This case carries the shafts of an oil-filled gear motor and hangs from a front flange by a 96 mm register and five M10 screws on a 125 mm circle. Measured back from the flange's mounting face, x to the right seen from behind and y up from the output axis, it seats a 6207 at 28 to 45 mm and a 6206 at 116 to 132 mm on that axis, two 30204 backed at 49.75 and 130.25 mm at x 42.0, y 52.8, and a 30202 backed at 122.75 mm at x -2.1, y 52.9; a wheel 111 mm across and 53 mm long sits between the output bearings, and a housing with two more bearings joins at 182 mm. The output gives 327 N m either way, a chain pulls 3,000 N on it 22 mm before the flange, the plant is hosed down, and 6,000 are needed yearly.

The 111 mm wheel decides the layout: it can't pass the 72 mm front seat or the 62 mm rear one, so it has to come in from above. I leave the top open, about 141 mm wide and 71 mm long, and the rear open for the shafts. The rest is one piece, so all five bearing seats can be bored in one clamping.

At 6,000 a year it is die cast in A380, with outer walls of about 4 mm, draft, and 0.5 mm of stock on the joint faces. Cores through the wall that carries the rear bearings hollow out what the top opening can't reach.

Two 8 mm dowel holes, 157 mm apart, place the rear housing, because one countershaft has a seat in each casting. The M10 threads are 17 mm deep, as aluminium threads are weak.

The roots of the flange bosses are the weak spot. I estimate 150 MPa there at full torque and pull, and A380 yields at 160, so this needs a load test.

CAD program (FreeCAD, mm):

```python
"""Gear case."""

import FreeCAD as App
import Part
from FreeCAD import Vector
from math import acos, atan2, copysign, cos, degrees, dist, radians, sin, sqrt, tan

MOTOR_AXIS = (0, 8)
NOSE = 15
LEGS = 23
FRONT = 44
STEP = 130
JOINT = 182
STOCK = 0.5
DRAFT = 1.5
WALL = 4


def polar(r, angle, about=(0, 0)):
    return about[0] + r * cos(radians(angle)), about[1] + r * sin(radians(angle))


def heading(a, b):
    return degrees(atan2(b[1] - a[1], b[0] - a[0]))


def both(half):
    """A symmetric outline or pattern from its right half."""
    return [*half, *[(-x, y) for x, y in reversed(half)]]


def rect(x0, x1, y0, y1):
    (x0, x1), (y0, y1) = sorted((x0, x1)), sorted((y0, y1))
    return [(x0, y0), (x1, y0), (x1, y1), (x0, y1)]


STAGES = {1: (1, 13, 75, 1), 2: (1.25, 14, 55, -1), 3: (2, 13, 53, 1)}  # module, pinion, wheel, the pinion's hand
HELIX = 12
SHIFT = 0.35


def gear(stage, wheel):
    """Module, teeth, profile shift and helix angle."""
    module, small, large, hand = STAGES[stage]
    return (module, large, -SHIFT, -hand * HELIX) if wheel else (module, small, SHIFT, hand * HELIX)


def radii(stage, wheel):
    """Root, pitch and tip radius."""
    module, count, shift, _ = gear(stage, wheel)
    pitch = module * count / 2 / cos(radians(HELIX))
    return pitch + module * (shift - 1.25), pitch, pitch + module * (shift + 1)


CENTRES = {stage: radii(stage, False)[1] + radii(stage, True)[1] for stage in STAGES}
OUTPUT_AXIS, THIRD_AXIS = (0, 0), polar(CENTRES[3], 51.5)
SPAN = dist(MOTOR_AXIS, THIRD_AXIS)
SPREAD = degrees(acos((CENTRES[1] ** 2 + SPAN**2 - CENTRES[2] ** 2) / (2 * CENTRES[1] * SPAN)))
SECOND_AXIS = polar(CENTRES[1], heading(MOTOR_AXIS, THIRD_AXIS) + SPREAD, MOTOR_AXIS)
AXES = {1: MOTOR_AXIS, 2: SECOND_AXIS, 3: THIRD_AXIS, 4: OUTPUT_AXIS}  # shaft n carries pinion n and wheel n - 1
M7 = 0.01
PLAY = 0.02
WHEEL_AT = {1: 164.5, 2: 131, 3: 63}
SPACER = (35.1, 44, 18)
CLIPS = {18: (1.2, 17, 3.9), 20: (1.2, 19, 4), 30: (1.5, 28.6, 5), 35: (1.5, 33, 5.6),
         47: (1.75, 49.5, 6.4), 72: (2.5, 75, 7.8)}  # DIN 471 and 472: thickness, groove, lug
BEARINGS = {6207: (35, 72, 17), 6206: (30, 62, 16), 6203: (17, 40, 12), 6006: (30, 55, 13), 6204: (20, 47, 14),
            30204: (20, 47, 15.25), 30202: (15, 35, 11.75)}
TAPERS = {30204: (14, 12, 1, 6.3, -77.809, 87.262), 30202: (11, 10, 0.6, 4.7, -57.987, 65.118)}
OUTPUT_SEAT = WHEEL_AT[3] - SPACER[2]
THIRD_SEAT = 49.75
SECOND_FLOOR = 122.25
TIGHT = (6206, *TAPERS)  # outer rings that a sleeve can reach; the others ride in on their shafts and slide into H7 seats
SEAT = {number: (outside - M7 * (number in TIGHT)) / 2 for number, (_, outside, _) in BEARINGS.items()}
LEAD_L = 1
LEAD_ANGLE = 30
LEAD = LEAD_L * tan(radians(LEAD_ANGLE))
PITCHES = {3: 0.5, 4: 0.7, 5: 0.8, 6: 1, 8: 1.25, 10: 1.5, 14: 1.5, 20: 1.5}
CLEAR = {3: 3.4, 4: 4.5, 5: 5.5, 6: 6.6, 8: 8.4, 10: 11}
JOINT_THREAD = (8, 43)
LEG_THREAD = (10, 17)
COVER_THREAD = (5, 10)
PORT_THREAD = (14, 13)
REGISTER_R, REGISTER = 48, 18  # centres the flange on the case
LEG_ANGLES = (90, 25, -25, 155, 205)
LEG_R = 62.5
LEG_SCREWS = [polar(LEG_R, a) for a in LEG_ANGLES]
TOP_BOSS, SIDE_BOSS = rect(36, 73, -9.5, 9.5), [(34, -15.5), (72.5, -9.5), (72.5, 9.5), (34, 15.5)]
TOP_POCKET, SIDE_POCKET = rect(41.5, 54.8, -5.5, 5.5), [(41.5, -9.3), (54.8, -8.3), (54.8, 8.3), (41.5, 9.3)]
CASE_W, CASE_TOP, CASE_BOTTOM, NOSE_R = 73.5, 81, -70, 42
RIB_LOW, RIB_PITCH, RIB_START, RIB_H = -13.5, 26.5, 56, 4.5
NOTCH = [(86, -80), (86, -25), (46, -56.5), (46, -80)]
OCTAGON = both([(53, -69), (53, -56), (77, -23), (83, -21), (83, 74), (55, 102)])
FRONT_MOUTH = both([(4, 55.5), (4, 47), (57, 47), (57, 59), (69.5, 59), (70.5, 118)])
THROAT = both([(42, -66), (71.7, -25.2), (71.7, 74), (57, 74), (54, 76.3), (20, 77.6)])  # behind the bearing wall
WALL_BACK, TOWER, BOSS_END, BOSSES = 123, 61.3, 136, {4: 35, 3: 27.5, 2: 21.5}  # bearing wall, and ends and radii of the bearings' bosses
WAIST, WAIST_R = [(47, 42), (22, 11)], 4  # the wall's edge between the last mesh's two bosses, and its fillets
WHEEL_ROOM = 37  # milled clear round the second wheel
THIRD_CORE = [(0, 47.5), (20.3, 47.5), (20.5, THIRD_SEAT + STOCK), (22.4, THIRD_SEAT + STOCK), (23.22, 137), (0, 137)]
OIL_WAY, OIL_WAY_R = polar(20.5, 231.5, THIRD_AXIS), 6  # a groove along those seats feeds the blind one
COVER_SCREWS = [(0, 51), *both([(63, 53), (63, 123.5)])]
SUMP_SCREW = (0, -62)  # keeps the gasket pressed along the sole
JOINT_SCREWS, DOWELS, DOWEL = [*both([(46, -62), (76, 11), (53, 95)]), SUMP_SCREW], [(-28, 95), (-24, -62)], (8, 14)
JOINT_PLAIN = 24  # the joint screws' threads begin behind a clearance hole, so their core pins are stout
FILLER, FILLER_SEAT = 148, 101.5
DRAIN = (23, 162)
DRAIN_SEAT = -74
OUTPUT_GROOVE, THIRD_GROOVE = (25.35, 2.65), (130.65, 1.85)  # start, width


def turned(outline):
    """A closed outline of (radius, z), revolved."""
    wire = Part.makePolygon([Vector(r, 0, z) for r, z in [*outline, outline[0]]])
    return Part.Face(wire).revolve(Vector(0, 0, 0), Vector(0, 0, 1), 360)


def rod(r, z0, z1, taper=0):
    """A round from z0 to z1 that narrows by the taper."""
    return turned([(0, z0), (r, z0), (r - abs(z1 - z0) * tan(radians(taper)), z1), (0, z1)])


# Outlines run counterclockwise. A corner is (x, y) where a straight side follows it, or (x, y, (cx, cy, r))
# where an arc does; r is negative if the outline lies inside that circle.


def bitten(outline, rounds):
    """A polygon with rounds (x, y, r) cut out of its edge."""
    corners = []
    for a, b in zip(outline, outline[1:] + outline[:1]):
        if all(dist(a, (x, y)) > r for x, y, r in rounds):
            corners.append(a)
        run = dist(a, b)
        ux, uy = (b[0] - a[0]) / run, (b[1] - a[1]) / run
        cuts = []
        for x, y, r in rounds:
            along = (x - a[0]) * ux + (y - a[1]) * uy
            aside = (x - a[0]) * uy - (y - a[1]) * ux
            if abs(aside) < r:
                half = sqrt(r**2 - aside**2)
                cuts += [(along - half, [(x, y, r)]), (along + half, [])]
        for t, arc in sorted(cuts, key=lambda cut: cut[0]):
            if 0 < t < run:
                corners.append((a[0] + t * ux, a[1] + t * uy, *arc))
    return corners


def sides(outline, z=0):
    """An outline's sides: (start, direction, None) or (centre, None, radius)."""
    found = []
    for p, q in zip(outline, outline[1:] + outline[:1]):
        if len(p) > 2:
            x, y, r = p[2]
            found.append((Vector(x, y, z), None, r))
        else:
            start = Vector(p[0], p[1], z)
            found.append((start, (Vector(q[0], q[1], z) - start).normalize(), None))
    return found


def inward(direction):
    return Vector(-direction.y, direction.x, 0)


def crossing(one, two, inset, near):
    """Where two sides, at least one of them straight, meet once they are moved inwards."""
    (a, u, _), (b, v, r) = sorted((one, two), key=lambda side: side[1] is None)
    a = a + inward(u) * inset
    if v is None:
        foot = a + u * (b - a).dot(u)
        half = u * sqrt((r + inset) ** 2 - (b - foot).dot(b - foot))
        return min(foot + half, foot - half, key=near.distanceToPoint)
    b = b + inward(v) * inset
    return a + u * ((b - a).cross(v).z / u.cross(v).z)


def course(side, p):
    """The direction of a side at p."""
    o, u, r = side
    return u if u is not None else Vector(p.y - o.y, o.x - p.x, 0) * (1 / r)


def widened(outline, by):
    """A polygon with its sides moved outwards."""
    walls = sides(outline)
    points = [crossing(walls[i - 1], walls[i], -by, Vector(*p)) for i, p in enumerate(outline)]
    return [(p.x, p.y) for p in points]


def ring(outline, z, corner=0, inset=0):
    """The wire of an outline at z with its corners rounded (by one radius or a list), then moved inwards."""
    walls = sides(outline, z)
    rounding = corner if isinstance(corner, list) else [corner] * len(outline)
    bends = []
    for i, r in enumerate(rounding):
        p = Vector(outline[i][0], outline[i][1], z)
        pair = walls[i - 1], walls[i]
        if not r:
            bends.append([crossing(*pair, inset, p)])
            continue
        way = 1 if course(pair[0], p).cross(course(pair[1], p)).z > 0 else -1
        centre = crossing(*pair, way * r, p)
        ends = []
        for o, u, wall_r in pair:
            if u is None:
                ends.append(o + (centre - o).normalize() * abs(wall_r + inset))
            else:
                ends.append(centre + inward(u) * (inset - way * r))
        middle = centre + (ends[0] + ends[1] - centre * 2).normalize() * (r - way * inset)
        bends.append([ends[0], middle, ends[1]])
    edges = []
    for i, (o, u, r) in enumerate(walls):
        if len(bends[i]) > 1:
            edges.append(Part.Arc(*bends[i]).toShape())
        a, b = bends[i][-1], bends[(i + 1) % len(bends)][0]
        if u is None:
            turn = copysign(1, r)
            start = heading(o, a)
            halfway = start - turn * ((turn * (start - heading(o, b))) % 360) / 2
            x, y = polar(abs(r + inset), halfway, o)
            edges.append(Part.Arc(a, Vector(x, y, z), b).toShape())
        else:
            edges.append(Part.LineSegment(a, b).toShape())
    return Part.Wire(edges)


def drafted(outline, z0, z1, corner=0, taper=DRAFT):
    """An outline drawn from z0 to z1, narrowing by the taper."""
    base = ring(outline, z0, corner)
    if not taper:
        return Part.Face(base).extrude(Vector(0, 0, z1 - z0))
    end = ring(outline, z1, corner, abs(z1 - z0) * tan(radians(taper)))
    return Part.makeLoft([base, end], True, True)


def behind(solid, point, normal):
    """What lies behind a plane."""
    block = Part.makeBox(400, 400, 200, Vector(-200, -200, 0))
    place = App.Placement(point, App.Rotation(Vector(0, 0, 1), normal))
    return solid.cut(block.transformed(place.toMatrix()))


def mirrored(solid):
    return solid.mirror(Vector(0, 0, 0), Vector(1, 0, 0))


def drilled(d, depth):
    """A hole down from z = 0, with the drill's point."""
    tip = -depth - (d / 2 - 0.2) * tan(radians(20))
    return turned([(0, 1), (d / 2, 1), (d / 2, -depth), (0.2, tip), (0, tip)])


def pilot(size, depth):
    """Diameter and depth of the hole under a thread."""
    return round(size - PITCHES[size] + 0.01, 1), depth + 1.6 * PITCHES[size]


def tapped(size, depth):
    return drilled(*pilot(size, depth)).fuse(rod(size / 2, 1, -depth))


def mouth(r, z, way):
    """The outline of a seat's lead-in at z; the seat goes on that way."""
    return [(r + LEAD, z), (r, z + way * LEAD_L)]


def seat(number, start, floor):
    """A bearing's bore with its lead-in."""
    return turned([(0, start), *mouth(SEAT[number], start, 1 if floor > start else -1), (SEAT[number], floor), (0, floor)])


def upright(solid, height):
    """From a plan (across, station) at that height, with z pointing down."""
    return solid.rotated(Vector(0, 0, 0), Vector(1, 0, 0), 90).translated(Vector(0, height, 0))


def from_top(solid, x, station, height):
    return solid.rotated(Vector(0, 0, 0), Vector(1, 0, 0), -90).translated(Vector(x, height, station))


def from_below(solid, x, station, height):
    return solid.rotated(Vector(0, 0, 0), Vector(1, 0, 0), 90).translated(Vector(x, height, station))


def from_front(solid, x, y, station):
    return solid.rotated(Vector(0, 0, 0), Vector(1, 0, 0), 180).translated(Vector(x, y, station))


def legs(top, side, z0, z1, corner=3, taper=DRAFT):
    return [drafted(top if angle == 90 else side, z0, z1, corner, taper).rotated(Vector(0, 0, 0), Vector(0, 0, 1), angle)
            for angle in LEG_ANGLES]


def dowel_hole():
    return rod(DOWEL[0] / 2, 1, -8).fuse(drilled(DOWEL[0] - 0.2, 9))


def joint_mouth():
    """The opening in the joint between case and intermediate housing."""
    opening = both([(42, -65), (79, -14), (79, 72.3), (53.3, 98), (11, 98), (10, 94)])
    return bitten(opening, [(x, y, 6.4) for x, y in [*JOINT_SCREWS, *DOWELS]])


def front_room():
    """The output wheel's chamber, open to the top."""
    # the third shaft's front boss with what lies under it, and the backs of the notches
    (x, y), r = THIRD_AXIS, BOSSES[3]
    plan = [(x - r - 1.2, -80), (80, -80), (80, y + 12), (x, y + 12), (x - r + 0.1, y + 1)]
    shade = drafted(plan, FRONT, FRONT + 30, taper=0).fuse(rod(r, FRONT, FRONT + 30).translated(Vector(x, y, 0)))
    shade = behind(shade.removeSplitter(), Vector(0, 0, TOWER), Vector(0, tan(radians(0.6)), 1))
    shade = shade.fuse([upright(drafted(rect(side * 40, side * 80, 40, TOWER), 0, -48, taper=0.6), CASE_BOTTOM) for side in (-1, 1)])
    chamber = upright(drafted(FRONT_MOUTH, -2, CASE_TOP - CASE_BOTTOM - WALL, 2, 0.6), CASE_TOP).cut(shade.removeSplitter())
    corner = [drafted(rect(67, 70, 47, 65), -2, 18, 1, 0.6),
              rod(1.9, -2, 10, 1).translated(Vector(*COVER_SCREWS[1], 0))]  # core out the corner over that boss
    return chamber.fuse([upright(core, CASE_TOP) for core in corner]).removeSplitter()


def windows():
    """Cores that reach through the bearing wall and hollow what the chamber's core can't; slanted spokes stay between them."""
    side = [(71.2, -23.2), (71.2, -1)]
    plans = [
        rect(-7.5, 7.5, -54.2, -20),
        [(11.5, -64), (39.2, -64), (39.2, -54.2), (43.5, -54.2), (54.4, -45.5), (11.5, -11.6)],
        [(57.4, -42.2), *side, (68.3, 3), (68.3, 9), (10, -5.3)],
        [(10, -1.3), (68.3, 13), (68.3, 19), (71.2, 23), (71.2, 42), *WAIST],
    ]
    for near in ([(37, -20), (37, -54.2), (43.5, -54.2), (55.7, -44.5), *side, (68, -1), (49, -20)],
                 [(53.5, -8), (68.3, 6.8), (68.3, 15.2), (53.5, 30)], [(53, 38), (68, 23), (71.2, 23), (71.2, 73.5), (53, 73.5)]):
        plans.append([(-x, y) for x, y in reversed(near)])
    bosses = []
    for shaft, thicker in (4, (0, 0)), (3, (-0.9, -2.2)):  # the third boss is thickest where it spans a window
        bosses.append((AXES[shaft][0] + thicker[0], AXES[shaft][1] + thicker[1], BOSSES[shaft] + 0.1))
    cores = []
    for plan in plans:
        section = bitten(plan, bosses)
        corner = [WAIST_R if dist(p[:2], WAIST[0]) + dist(p[:2], WAIST[1]) < dist(*WAIST) + 0.01 else 1.6 for p in section]
        cores.append(drafted(section, WALL_BACK + 1, FRONT + 2.9, corner, 0.55))
    return cores


def sole_pockets():
    """Core the corners out from below."""
    pocket = upright(drafted(rect(43, 71, 120, 128), 1, -40, 2, 1), CASE_BOTTOM)
    pocket = behind(pocket, Vector(71, -33, 0), Vector(-1.2, 1, 0))
    shallow = [upright(drafted(plan, 1, -10.5, 1.5, 2), CASE_BOTTOM) for plan in (
        rect(-28, -20, 120, 135), rect(-4, 4, 121, 133.5), rect(-2.5, 2.5, 48, 54), rect(42.7, 49.5, 121, 133.5), rect(-42.7, -49.5, 121, 133.5))]
    return [pocket, mirrored(pocket), *shallow]


def third_core():
    return turned(THIRD_CORE).translated(Vector(*THIRD_AXIS, 0)).fuse(
        rod(OIL_WAY_R, THIRD_CORE[-1][1], THIRD_CORE[0][1], 0.55).translated(Vector(*OIL_WAY, 0)))


def sector(r0, r1, a0, a1):
    return [polar(r0, a0), (*polar(r1, a0), (0, 0, -r1)), polar(r1, a1), (*polar(r0, a1), (0, 0, r0))]


def case_casting():
    third, second = Vector(*THIRD_AXIS, 0), Vector(*SECOND_AXIS, 0)

    rear_room = drafted(joint_mouth(), JOINT + 1, WALL_BACK, 2, 0.7)
    rear_room = rear_room.cut(drafted(rect(-99, 99, -24, 120), STEP + WALL, WALL_BACK - 1, taper=0).cut(
        drafted(THROAT, STEP + 5, WALL_BACK - 2, 2, 1)))
    rear_room = rear_room.cut([rod(r, WALL_BACK - 1, BOSS_END, 1).translated(Vector(*AXES[shaft], 0)) for shaft, r in BOSSES.items()])
    rear_room = rear_room.cut(rod(OIL_WAY_R + 3, WALL_BACK - 1, BOSS_END, 1).translated(Vector(*OIL_WAY, 0)))
    rear_room = rear_room.cut(drafted(rect(20, 32, -9, 9), WALL_BACK - 1, STEP + WALL, taper=1).translated(third))  # ties the third boss to the side wall
    rear_room = rear_room.cut(drafted(rect(-17, -8, 20, 26), WALL_BACK - 1, STEP + WALL, taper=1).translated(third))  # and to the roof, so the die has no feather edge
    rear_room = rear_room.removeSplitter()

    section = ring([(-6, -3.8), (0, -2.6), (0, 2.6), (-6, 3.8)], STEP + 1, [0, 3, 3, 0])
    rib = Part.Face(section).extrude(Vector(-RIB_H - 1.5, 0, RIB_START - STEP - 2))

    octagon = drafted(widened(OCTAGON, 0.9), STEP, JOINT + STOCK, 3, 1)
    octagon = octagon.makeFillet(1.5, [e for e in octagon.Edges if e.CenterOfMass.z < STEP + 0.1])

    case = upright(drafted(both([(CASE_W, FRONT), (CASE_W + 1.5, STEP + 2)]), 0, CASE_TOP + STOCK - CASE_BOTTOM, taper=0), CASE_TOP + STOCK)
    case = case.makeFillet(3, [e for e in case.Edges if e.CenterOfMass.y < CASE_TOP and e.CenterOfMass.z < STEP])
    notch = behind(drafted(NOTCH, FRONT - 1, FRONT + 20, 4), Vector(CASE_W, 0, FRONT + 14), Vector(-0.15, 0, 1))
    case = case.cut([notch, mirrored(notch)])
    case = case.fuse(octagon)
    # draft on the step behind the cover
    wedge = [Vector(-90, y, z) for y, z in ((CASE_TOP + STOCK, STEP), (105, STEP + 0.6), (105, STEP - 1), (CASE_TOP + STOCK, STEP))]
    case = case.cut(Part.Face(Part.makePolygon(wedge)).extrude(Vector(180, 0, 0)))
    ribs = []
    for i in range(4):
        x, y = CASE_W + 1.5 + RIB_H, RIB_LOW + i * RIB_PITCH
        ribs += [rib.translated(Vector(x, y, 0)), mirrored(rib).translated(Vector(-x, y, 0))]
    case = case.fuse(ribs)
    nose = rod(NOSE_R + 1, FRONT + 1, NOSE - STOCK, DRAFT).rotated(Vector(0, 0, 0), Vector(0, 0, 1), 90)  # its seam lies in the top leg
    case = case.fuse([nose, from_below(rod(11.5, -6, STOCK, 5), *DRAIN, DRAIN_SEAT)])
    case = case.fuse(legs(TOP_BOSS, SIDE_BOSS, FRONT + 1, REGISTER)).removeSplitter()
    front = [f for f in case.Faces if f.BoundBox.ZLength < 0.1 and abs(f.CenterOfMass.z - FRONT) < 0.1][0]
    foot = [w for w in front.Wires if not w.isSame(front.OuterWire)][0]
    case = case.makeFillet(1, foot.Edges)
    case = case.cut(turned([(REGISTER_R + 0.4, NOSE), (80, NOSE), (80, LEGS - STOCK), (REGISTER_R + 0.7, LEGS - STOCK)]))
    case = case.cut([front_room(), rear_room, *windows(), *sole_pockets(), *legs(TOP_POCKET, SIDE_POCKET, NOSE - 1, FRONT - 0.1, 2)])
    # cored seats and screw holes
    case = case.cut(turned([(0, NOSE - 1), (35.7, NOSE - 1), (35.3, 44.5), (33, 44.5), (32.5, 70), (0, 70)]))
    case = case.cut([rod(30.7, 137, 110, 1), drafted(sector(25, 35.2, 42, 110), 44, 66, 2, 1)])
    case = case.cut([third_core(), rod(17.2, 137, SECOND_FLOOR + STOCK, 1).translated(second), rod(14, 124, 110, 2).translated(second)])
    case = case.cut([*[rod(3.9, LEGS - 1, FRONT - 0.1, 1).translated(Vector(*p, 0)) for p in LEG_SCREWS],
                     from_below(rod(5.9, 1, -6, 3), *DRAIN, DRAIN_SEAT)])
    pin = rod(4, JOINT + 1, JOINT - JOINT_PLAIN + STOCK, 0.6).fuse(rod(3.15, JOINT - JOINT_PLAIN + 1, STEP + 8, 0.6))
    case = case.cut([pin.translated(Vector(*p, 0)) for p in JOINT_SCREWS])
    case = case.cut([rod(3.65, JOINT + 1, STEP + 8, 0.55).translated(Vector(*p, 0)) for p in DOWELS])
    return case.removeSplitter()


case = case_casting()
case = case.common(rod(200, NOSE, JOINT))
case = case.cut(rod(80, NOSE, LEGS).cut(rod(REGISTER_R - PLAY, NOSE, LEGS)))
case = case.cut(upright(drafted(rect(-90, 90, FRONT - 1, STEP - STOCK), 0, -1, taper=0), CASE_TOP))
case = case.cut([seat(6207, NOSE, OUTPUT_SEAT), seat(6206, BOSS_END, 110), rod(CLIPS[72][1] / 2, OUTPUT_GROOVE[0], sum(OUTPUT_GROOVE))])
case = case.cut([tool.translated(Vector(*THIRD_AXIS, 0)) for tool in (
    seat(30204, BOSS_END, THIRD_SEAT), rod(CLIPS[47][1] / 2, THIRD_GROOVE[0], sum(THIRD_GROOVE)),
    rod(WHEEL_ROOM, BOSS_END + STOCK, JOINT - 10))])
case = case.cut(seat(30202, BOSS_END, SECOND_FLOOR).translated(Vector(*SECOND_AXIS, 0)))
joint_hole = drilled(CLEAR[8], JOINT_PLAIN).fuse(tapped(*JOINT_THREAD))
case = case.cut([joint_hole.translated(Vector(*p, JOINT)) for p in JOINT_SCREWS])
case = case.cut([dowel_hole().translated(Vector(*p, JOINT)) for p in DOWELS])
case = case.cut([from_front(tapped(*LEG_THREAD), *p, LEGS) for p in LEG_SCREWS])
case = case.cut([from_top(tapped(*COVER_THREAD), *p, CASE_TOP) for p in COVER_SCREWS])
case = case.cut(from_top(rod(10, 0, 3).fuse(tapped(*PORT_THREAD)), 0, FILLER, FILLER_SEAT))  # M14 x 1.5 ports
case = case.cut(from_below(rod(12, 0, 3).fuse(tapped(*PORT_THREAD)), *DRAIN, DRAIN_SEAT))

result = case.removeSplitter()
Part.show(result)
```
